- Servo units in the wing and tailplane are screwed on from outside, through plastic skin only 0.8 to 1 mm thick. This part, bonded behind the skin, has to hold their screws.
- Screws: four tapping screws 2.2 × 9.5 mm on a 66 × 55 mm rectangle. They first pass the unit's 1.5 mm plate.
- The servo and its posts enter through the middle of that rectangle. They need 55 × 47 mm.
- A stalled servo pulls 125 N along the skin, 10 mm outside it. The pull runs parallel to the rectangle's 66 mm side, 19.5 mm off its middle: about 42 N across each of the two nearer screws, 25 N across each of the others, and 10 N of pull.
- The skin is flat here.
- Units are taken out for service, so the threads must bear repeated use.
- 240 a year.

Thin plastic cannot hold a screw thread, so the thread goes into a plywood frame behind it. Birch holds tapping screws well, bonds to the skin and is cut flat by laser, pilot holes included.

It is 6 mm thick. After the unit's plate and the skin, about 7 mm of a 9.5 mm screw remains, so the thread uses the doubler's whole depth and the tip just comes through.

The frame measures 80 × 69 mm round an opening of 58 × 49 mm, which lets the servo drop in with its posts. That leaves a border 10 to 11 mm wide to spread 125 N into the skin. The pilots are 1.6 mm and stand 7 mm from the outer edge along the length and across it, far enough not to split the ply. Inside corners are rounded at 4 mm and outside ones at 5 mm.

The model, in FreeCAD:

```python
"""Servo doubler. Bonded inside the skin, it takes the screws of the servo unit's plate, here called the tray.
x from the servo's output axis, y from the middle of the opening, z inward from the bonded face"""

import FreeCAD as App
import Part
from FreeCAD import Vector

PLY_MID = 6
TRAY_OPENING = (-19, 39, -44, 5)
TRAY_SCREWS = [(x, z) for x in (-23, 43) for z in (-47, 8)]


def window(x0, x1, y0, y1, r):
    """A rectangle between limits, with rounded corners, as thick as the ply."""
    box = Part.makeBox(x1 - x0, y1 - y0, PLY_MID, Vector(x0, y0, 0))
    return box.makeFillet(r, [e for e in box.Edges if e.BoundBox.ZLength > PLY_MID / 2])


def holes(points, d):
    return [Part.makeCylinder(d / 2, PLY_MID, Vector(x, y, 0)) for x, y in points]


DOUBLER_MID = sum(TRAY_OPENING[2:]) / 2

x0, x1, z0, z1 = TRAY_OPENING
part = window(x0 - 11, x1 + 11, z0 - DOUBLER_MID - 10, z1 - DOUBLER_MID + 10, 5)
part = part.cut(window(x0, x1, z0 - DOUBLER_MID, z1 - DOUBLER_MID, 4))
part = part.cut(holes([(x, z - DOUBLER_MID) for x, z in TRAY_SCREWS], 1.6))

result = part
Part.show(result)
```
